- Elbow of a painting robot: joins upper arm to forearm and encloses four motors in air at up to 0.7 bar, or just under 1 bar if a supply hose bursts, in a solvent booth.
- Datum: the elbow axis is z, toward the upper arm; x runs along the forearm, y up.
- Elbow reducer: flange at z = 201, body 200 mm, twelve M8 on 219. Its motor: flange at z = 116, 74 mm off axis at 152°, pilot 95, four M8 on 115.
- Forearm: face at x = 315, axis at y = 130, z = 0; spigot 140, nine M10 on 216 with one at the top, an 8 mm dowel 20° from it toward the upper arm; 570 N m of bending.
- Three wrist gearboxes end at x = 229, 78 mm round the forearm's axis, 120° apart, one straight below it; pilot 52, four M5 on 62. Their pinions lie ahead, with a 95 by 10 bearing at x = 233 to 243.
- A 70 mm tube enters from behind on the forearm's axis. Its cover is held by ten M6 at x = -157. Its end enters an 84 mm bush in the bulkhead, whose 2.5 mm flange lies behind the 95 mm bearing.
- Stop block: radius 160, at 27°, 31 kN.
- Air conduit: 76 mm flange at x = -45, y = 200, z = 150; bore 36, three M4 on 64, straight above, behind and below its centre.
- Each kilogram costs the shoulder 10.5 N m, and little is spare.
- 300 a year.

Mass decides the material here: aluminium A356, sand cast on two cores with 10 mm walls. Tooling for a die would not pay at 300 a year.

Four motors must get in, so the side away from the upper arm is open behind a land for a large flat cover at z = -150. The rear has its own machined face and an 80 mm opening for the tube.

A bulkhead, 14 mm thick at the gearboxes' seats and up to 19 mm elsewhere, carries the three gearboxes and the 95 mm bearing. It also parts the dry motor room from the greased gears. Ahead of it I machine a 140 mm chamber with three 72 mm lobes, one for each pinion.

The front wall is 28 mm thick. An M10 thread 19 mm deep needs about 26 mm with its drill point, so the forearm's holes stay blind. The reducer's seat, the stop and its dowel share one face at z = 201, which keeps them true in one set-up.

The part in CadQuery (millimetres):

```python
"""Elbow housing. Axis 1 is the robot's upright axis, 2 the shoulder's, 3 the elbow's and 4 the forearm's; motor 3 drives the elbow."""

import math
import cadquery as cq


def polar(radius, angle, centre=(0, 0)):
    return centre[0] + radius * math.cos(math.radians(angle)), centre[1] + radius * math.sin(math.radians(angle))


def bolt_circle(diameter, count, start=0):
    return [polar(diameter / 2, start + 360 * k / count) for k in range(count)]


def corners(length, width, centre=(0, 0)):
    return [(centre[0] + i * length / 2, centre[1] + j * width / 2) for i, j in ((1, 1), (-1, 1), (-1, -1), (1, -1))]


def oblong(length, width, radius, centre=(0, 0)):
    """The corner circles of a rounded rectangle."""
    return [(x, y, radius) for x, y in corners(length - 2 * radius, width - 2 * radius, centre)]


def facing(origin, normal, across=None):
    """A place on a face, with Z out of the metal."""
    return cq.Location(cq.Plane(origin, across, normal))


def at(x, y, z=0):
    return cq.Location((x, y, z))


def turned(angle):
    return cq.Location((0, 0, 0), (0, 0, 1), angle)


def up(z):
    return at(0, 0, z)


def down(z):
    return cq.Location((0, 0, z), (1, 0, 0), 180)


def on(frame, spots, z=0, turned_over=False):
    return [frame * at(x, y) * (down(z) if turned_over else up(z)) for x, y in spots]


PITCH = {4: 0.7, 5: 0.8, 6: 1, 8: 1.25, 10: 1.5, 12: 1.75}
CLEAR = {5: 5.5}
PORT = 10
DRAFT = math.tan(math.radians(1.2))
STOCK = 4  # on the cast faces that are machined
TIGHT = 0.005
LEAD = 0.5  # lead-in chamfer
SEAL_LEAD = (1.5, 2.6)  # the 30 degree lead-in for an O-ring or a lip: across and along
ZERO_PIN = 6
HERE = cq.Location()
ELBOW_RISE = 130  # axis 4 above axis 3
MOTOR_PILOT, MOTOR_CIRCLE, MOTOR_SCREW = 95, 115, 8
MOTOR_FACE = (101, 16)  # side and corner radius
REDUCER_CASE, REDUCER_SEAT, REDUCER_LENGTH, REDUCER_SLEEVE = 200, 42, 72, 50
CASE_CIRCLE, CASE_BOLTS, CASE_SCREW = 219, 12, 8
REDUCER_TEETH, MOTOR_TURN = 52, -13
LARGE_SEAT = 50  # of the reducer on axis 2
MODULE = 2
GEAR_ROOM, MOTOR_SEAT = 28, 55  # the gear room's floor and the motor's flange, past the reducer's end
SLEEVE_SEAL = {60: 72, 50: 65}  # DIN 3760 lip seals, 8 wide
SEAL_WIDTH = 8
INPUT_TEETH = 22
INPUT_LAND = 50
INPUT_SEAL_AT = 13  # the floor of its seat, under the motor's flange
PLANETARY = 70
PLANETARY_PILOT = 52
PLANETARY_CIRCLE = 62

LOOM_BRACKET_LENGTH = 44
LOOM_BRACKET_SCREWS = [(-32, 11), (-32, -11)]
BRACKET_SEAT = (66, 2)  # diameter and depth of the spot face under its foot

STOP_3_RADIUS = 160
TURRET_HALF = 190
PAD = 3  # a machined face stands so far above the cast one
TURRET_FACE = TURRET_HALF + PAD
ARM_PLANE = TURRET_FACE + LARGE_SEAT  # the output faces of axes 2 and 3, beside axis 1
LAND, COVER_EDGE = 24, 11  # the sealing face under a cover, and its screws from the edge
FITTING_FLANGE = 76
FITTING_BORE = 36
FITTING_SCREWS = [(0, 32), (-32, 0), (0, -32)]
STOP_3_SCREWS = [(7, 7.5), (7, -7.5)]
STOP_3_DOWEL = [(-8, 0)]
STOP_3_ANGLE = 27
ZERO_3 = (128, 180)  # radius, and angle from the upper arm
ELBOW_REAR, ELBOW_FRONT, ELBOW_HALF, ELBOW_WALL = -157, 315, 147, 10
ELBOW_SIDE = [(0, 0, 142), (340, 68, 45), (340, 207, 45), (-76, 188, 78), (-52, 0, 102)]
ELBOW_NOSE = ((-170, 0, 350), (330, 133, 122))  # x, height and radius at the ends of the cone that rounds its nose
ELBOW_FACE, ELBOW_SEAT = ELBOW_HALF + PAD, ARM_PLANE - REDUCER_SEAT
NOSE = facing((ELBOW_FRONT, ELBOW_RISE, 0), (1, 0, 0), (0, 1, 0))
DRIVE_3 = up(ARM_PLANE) * turned(152) * down(0)  # motor 3 stands under the guide tube
MOTOR_OFFSET = MODULE * (REDUCER_TEETH + INPUT_TEETH) / 2
GEAR_FLOOR, MOTOR_PLANE = REDUCER_LENGTH + GEAR_ROOM, REDUCER_LENGTH + MOTOR_SEAT
MOTOR_PLACE = DRIVE_3 * at(MOTOR_OFFSET, 0, MOTOR_PLANE) * turned(MOTOR_TURN)
ELBOW_BRACKET = DRIVE_3 * turned(197 + 180) * at(2 - REDUCER_SLEEVE / 2, 0, MOTOR_PLANE - PAD - BRACKET_SEAT[1])
STOP_3_PLACE = up(ELBOW_SEAT) * turned(STOP_3_ANGLE) * at(STOP_3_RADIUS, 0)
ELBOW_ZERO = polar(ZERO_3[0], ZERO_3[1] + 90)
ELBOW_NECK = [(0, 0, 122), *((*polar(STOP_3_RADIUS + 10, STOP_3_ANGLE + a), 12) for a in (-7, 7))]
ELBOW_EYE = facing((60, 261.5, 0), (0, 1, 0))  # M12, for an eye bolt
ELBOW_PAD, ELBOW_PAD_HALF = oblong(62, 20, 3, (274, 252)), 30  # for a paint valve, on top of the nose
ELBOW_PAD_SCREWS = [facing((x, 262, z), (0, 1, 0)) for x, z in corners(40, 40, (274, 0))]
ELBOW_SIDE_THREADS, ELBOW_SIDE_WALL = [(112, 115), (112, 150)], 16  # M5, for a valve bracket; the wall is thicker behind them
ELBOW_COVER, ELBOW_COVER_SCREWS = [(0, 0, 136), (180, 16, 40), (180, 186, 40), (-76, 188, 72), (-52, 0, 96)], 16
ELBOW_INLET_SPOT = (-45, 200)
ELBOW_INLET = at(*ELBOW_INLET_SPOT, ELBOW_FACE)
ELBOW_PORTS = [(176, 135), (60, 190), (150, -10)]
ELBOW_GREASE = [facing((*polar(121, a), 160), (*polar(1, a), 0)) for a in (215, 305)]
ELBOW_AIR = facing((*polar(141, -66), 60), (*polar(1, -66), 0), (*polar(1, 24), 0))
ELBOW_BACK = facing((ELBOW_REAR, ELBOW_RISE, 0), (-1, 0, 0), (0, 1, 0))
BACK_SCREWS = corners(180, 108, (-44, 0)) + corners(60, 108, (-44, 0)) + [(55, 0), (-70, 0)]
BACK_MOUTH = 80


def on_nose(x, angle):
    """A place on the cone of the nose, at an angle from its top."""
    (x0, y0, r0), (x1, y1, r1) = ELBOW_NOSE
    rise, taper, (cos, sin) = (y1 - y0) / (x1 - x0), (r1 - r0) / (x1 - x0), polar(1, angle)
    radius = r0 + taper * (x - x0)
    return facing((x, y0 + rise * (x - x0) + radius * cos, radius * sin), (-taper - rise * cos, cos, sin))


GEAR_PORTS = [on_nose(272, a) for a in (-50, -125)]  # grease for the ring gears and pinions
BULKHEAD, GEAR_CHAMBER, LOBE, NOSE_WALL, WRIST_CENTRES = (-86, -72), 140, 72, 28, 78
WRIST_DRIVES = {4: 60, 5: 300, 6: 180}  # bearing round axis 4
WRIST_SPOTS = [polar(WRIST_CENTRES, angle) for angle in WRIST_DRIVES.values()]
PLANETARY_PLACES = [NOSE * turned(angle) * at(WRIST_CENTRES, 0) * down(BULKHEAD[0]) for angle in WRIST_DRIVES.values()]
PLANETARY_SCREWS = bolt_circle(PLANETARY_CIRCLE, 4, 45)
FOREARM_RIBS = 9
FOREARM_BOLTS = bolt_circle(216, FOREARM_RIBS)
FOREARM_DOWEL = [polar(108, 20)]
SPOT_WIDTH = 8
BEARING_OUTSIDE, BEARING_WIDTH = 95, 10  # 6815
BULKHEAD_BORE = 84
GUIDE_FLANGE = 2.5
GUIDE_SEAT = BULKHEAD[1] - BEARING_WIDTH - GUIDE_FLANGE


def outline(circles, inset=0, z=0):
    """A belt laid anticlockwise round circles (x, y, radius)."""
    rounds = [((x, y), r - inset) for x, y, r in circles]
    if len(rounds) == 1:
        return cq.Wire.makeCircle(rounds[0][1], cq.Vector(*rounds[0][0], z), cq.Vector(0, 0, 1))
    pairs = list(zip(rounds, rounds[1:] + rounds[:1]))
    normals = [math.degrees(math.atan2(b[1] - a[1], b[0] - a[0]) - math.acos((ra - rb) / math.dist(a, b))) for (a, ra), (b, rb) in pairs]
    edges = []
    for k, ((a, ra), (b, rb)) in enumerate(pairs):
        sweep_angle = (normals[k] - normals[k - 1]) % 360
        edges.append(cq.Edge.makeThreePointArc(*(cq.Vector(*polar(ra, normals[k - 1] + sweep_angle * t, a), z) for t in (0, 0.5, 1))))
        edges.append(cq.Edge.makeLine(cq.Vector(*polar(ra, normals[k], a), z), cq.Vector(*polar(rb, normals[k], b), z)))
    return cq.Wire.assembleEdges(edges)


def drafted(circles, z0, z1, parting, inset=0):
    """A block that is widest at the parting."""
    levels = sorted({z0, z1, min(max(parting, z0), z1)})
    return cq.Workplane(obj=cq.Solid.makeLoft([outline(circles, inset + abs(z - parting) * DRAFT, z) for z in levels], True))


def revolved(profile):
    """A closed profile (radius, z), turned round Z."""
    return cq.Workplane("XZ").polyline(profile).close().revolve(360, (0, 0, 0), (0, 1, 0)).val()


def rod(frame, diameter, z0, z1, centre=(0, 0)):
    return cq.Workplane(cq.Plane(frame * at(*centre, z0))).circle(diameter / 2).extrude(z1 - z0)


def rounded_square(frame, side, radius, z0, z1):
    profile = cq.Sketch().rect(side, side).vertices().fillet(radius)
    return cq.Workplane(cq.Plane(frame * up(z0))).placeSketch(profile).extrude(z1 - z0)


def block(x0, x1, y0, y1, z0, z1):
    return cq.Workplane("XY").box(x1 - x0, y1 - y0, z1 - z0, centered=False).translate((x0, y0, z0))


def along_edge(circles, count):
    """Screws at even steps round a cover."""
    path = outline(circles, COVER_EDGE)
    return [(round(p.x, 1), round(p.y, 1)) for p in (path.positionAt(k / count) for k in range(count))]


def hole_profile(d, depth, kind="drill"):
    r, point = d / 2, math.tan(math.radians(31))
    if kind == "tap":
        core, drilled = r - PITCH[d] / 2, depth + 3 * PITCH[d]
        return [(0, 1), (r, 1), (r, -depth), (core, -depth), (core, -drilled), (0, -drilled - core * point)]
    return [(0, 1), (r, 1), (r, -depth), (0, -depth - r * point)]


def drill(body, tables):
    """Takes the holes out of the body."""
    tools = []
    for places, *hole in tables:
        tool = revolved(hole_profile(*hole))
        tools += [tool.moved(place) for place in places]
    return body.cut(cq.Workplane("XY").newObject(tools), clean=False)


def bore(body, frame, diameter, mouth, floor, centre=(0, 0), lead=(LEAD, LEAD)):
    """Takes a bore with a lead-in out of the body."""
    r, way = diameter / 2, math.copysign(1, floor - mouth)
    tool = revolved([(0, mouth), (r + lead[0], mouth), (r, mouth + way * lead[1]), (r, floor), (0, floor)])
    return body.cut(tool.moved(frame * at(*centre)), clean=False)


ELBOW_SCREWS = along_edge(ELBOW_COVER, ELBOW_COVER_SCREWS)
# places, diameter, depth and kind
ELBOW_HOLES = [
    (on(DRIVE_3, bolt_circle(CASE_CIRCLE, CASE_BOLTS, 180 / CASE_BOLTS), REDUCER_SEAT, True), CASE_SCREW, 19, "tap"),
    (on(MOTOR_PLACE, bolt_circle(MOTOR_CIRCLE, 4, 45)), MOTOR_SCREW, 17, "tap"),
    (on(HERE, ELBOW_SCREWS, -ELBOW_FACE, True), 6, 11, "tap"),
    (on(ELBOW_INLET, FITTING_SCREWS), 4, 8.2, "tap"),
    (on(STOP_3_PLACE, STOP_3_SCREWS), 8, 21, "tap"),
    (on(STOP_3_PLACE, STOP_3_DOWEL), 12, 30, "ream"),
    (on(HERE, [ELBOW_ZERO], ELBOW_SEAT), ZERO_PIN, 12, "ream"),
    (on(ELBOW_BRACKET, LOOM_BRACKET_SCREWS), 6, 13, "tap"),
    ([ELBOW_EYE], 12, 22, "tap"),
    (ELBOW_PAD_SCREWS + on(HERE, ELBOW_SIDE_THREADS, ELBOW_HALF), 5, 10, "tap"),
    (on(NOSE, FOREARM_BOLTS), 10, 19, "tap"),
    (on(NOSE, FOREARM_DOWEL), 8, 10, "ream"),
    ([p for place in PLANETARY_PLACES for p in on(place, PLANETARY_SCREWS, BULKHEAD[0] - BULKHEAD[1], True)], CLEAR[5], BULKHEAD[1] - BULKHEAD[0]),
    ([ELBOW_AIR, *GEAR_PORTS], PORT, ELBOW_WALL + 3, "port"),
    (on(HERE, ELBOW_PORTS, ELBOW_HALF), PORT, ELBOW_WALL + 1, "port"),
    (ELBOW_GREASE, PORT, 23, "port"),
    (on(ELBOW_BACK, BACK_SCREWS), 6, 20, "tap through"),
]


def bore_seat(body):
    """Bores the housing for drive 3, from the reducer's side and then from the motor's."""
    body = bore(body, DRIVE_3, REDUCER_CASE, REDUCER_SEAT, GEAR_FLOOR, lead=SEAL_LEAD)
    motor = (MOTOR_OFFSET, 0)
    for diameter, mouth, floor, centre in (
        (SLEEVE_SEAL[REDUCER_SLEEVE], GEAR_FLOOR, GEAR_FLOOR + SEAL_WIDTH, (0, 0)),
        (REDUCER_SLEEVE + 2, GEAR_FLOOR + SEAL_WIDTH, GEAR_FLOOR + 14, (0, 0)),
        (REDUCER_SLEEVE - 8, GEAR_FLOOR + 14, MOTOR_PLANE + 1, (0, 0)),
        (MOTOR_PILOT, MOTOR_PLANE, MOTOR_PLANE - 5, motor),
        (SLEEVE_SEAL[INPUT_LAND], MOTOR_PLANE - 5, MOTOR_PLANE - INPUT_SEAL_AT, motor),
        (INPUT_LAND + 6, MOTOR_PLANE - INPUT_SEAL_AT, GEAR_FLOOR - 1, motor),
    ):
        body = bore(body, DRIVE_3, diameter, mouth, floor, centre)
    return body


def elbow_shell(inset=0):
    nose = [cq.Wire.makeCircle(r - 1.2 * inset, cq.Vector(x, y, 0), cq.Vector(1, 0, 0)) for x, y, r in ELBOW_NOSE]
    return (
        drafted(ELBOW_SIDE, inset - ELBOW_HALF, ELBOW_HALF - inset, 0, inset)
        .faces("<Z or >Z").edges().fillet(20 - inset)
        .intersect(cq.Workplane(obj=cq.Solid.makeLoft(nose, True)))
    )


def trefoil(z0, z1, inset=0):
    """The room of the ring gears and their pinions."""
    room = rod(NOSE, GEAR_CHAMBER - 2 * inset, z0, z1)
    for spot in WRIST_SPOTS:
        room = room.union(rod(NOSE, LOBE - 2 * inset, z0, z1, spot))
    return room


def elbow_housing_body():
    return (
        elbow_shell()
        .union(drafted(ELBOW_NECK, ELBOW_HALF - 9, ELBOW_SEAT + STOCK, ELBOW_HALF - 9))
        .union(drafted([(*ELBOW_INLET_SPOT, FITTING_FLANGE / 2 + 1)], ELBOW_HALF - 9, ELBOW_FACE + STOCK, ELBOW_HALF - 9))
        .union(drafted(ELBOW_COVER, -ELBOW_FACE - STOCK, -100, -100, -1))
        .union(drafted([(0, 0, 30), (*ELBOW_ZERO, 10)], 100, ELBOW_SEAT + STOCK, 100))
        .union(drafted(ELBOW_PAD, -ELBOW_PAD_HALF, ELBOW_PAD_HALF, 0))
        .union(drafted(oblong(30, 226, 2, (ELBOW_REAR + 10, ELBOW_RISE - 44)), -68, 68, 0))
    )


def elbow_housing_room():
    (x, y0), (_, y1) = ELBOW_SIDE_THREADS
    thread_boss = (
        cq.Workplane("XY", origin=(x, (y0 + y1) / 2, ELBOW_HALF - ELBOW_SIDE_WALL))
        .slot2D(y1 - y0 + 18, 18, 90)
        .extrude(ELBOW_SIDE_WALL)
    )
    room = (
        elbow_shell(ELBOW_WALL)
        .cut(rod(NOSE, 600, BULKHEAD[0] - 2, BULKHEAD[1] + PAD))
        .cut(rod(NOSE, 600, -NOSE_WALL, 100))
        .cut(rod(DRIVE_3, 224, REDUCER_SEAT, MOTOR_PLANE - PAD))
        .cut(thread_boss)
        .cut(rounded_square(MOTOR_PLACE, 112, 24, REDUCER_SEAT - MOTOR_PLANE, -PAD))
        .cut(rounded_square(MOTOR_PLACE, 99, 16, -10, PAD))
        .cut(rod(ELBOW_EYE, 28, -35, 0))
        .cut(block(-200, ELBOW_FRONT + BULKHEAD[0], -200, 300, -200, -ELBOW_FACE + 19))
        .union(drafted(ELBOW_COVER, -ELBOW_FACE - 50, -ELBOW_FACE + 35, -ELBOW_FACE + 35, LAND - 3))
        .union(rod(ELBOW_BACK, BACK_MOUTH, -40, 50))
        .union(trefoil(-NOSE_WALL - 10, 50, PAD))
        .union(rod(NOSE, BULKHEAD_BORE - 2 * STOCK, BULKHEAD[0] - 10, BULKHEAD[1] + 10))
    )
    for spot in WRIST_SPOTS:
        room = room.union(rod(NOSE, PLANETARY_PILOT - 2 * STOCK, BULKHEAD[0] - 10, BULKHEAD[1] + 10, spot))
    return room


housing = (
    elbow_housing_body()
    .cut(elbow_housing_room())
    .intersect(block(ELBOW_REAR, ELBOW_FRONT, -300, 400, -ELBOW_FACE, ELBOW_SEAT))
    .cut(rounded_square(MOTOR_PLACE, *MOTOR_FACE, 0, 10))
    .cut(rod(ELBOW_INLET, FITTING_FLANGE + 6, 0, 10))
)
housing = bore_seat(housing)
housing = housing.cut(rod(ELBOW_BRACKET, BRACKET_SEAT[0], 0, 12, (-LOOM_BRACKET_LENGTH / 2, 0)))
housing = bore(housing, ELBOW_INLET, FITTING_BORE, 0, -16)
housing = housing.cut(trefoil(BULKHEAD[1], 1))
housing = bore(housing, NOSE, BEARING_OUTSIDE - 2 * TIGHT, BULKHEAD[1], GUIDE_SEAT)
housing = housing.cut(rod(NOSE, BULKHEAD_BORE, BULKHEAD[0] - 4, 0))
for place in PLANETARY_PLACES:
    housing = housing.cut(rod(place, PLANETARY_PILOT, -20, 1)).cut(rod(place, PLANETARY + 4, 0, SPOT_WIDTH))

result = drill(housing, ELBOW_HOLES)
```
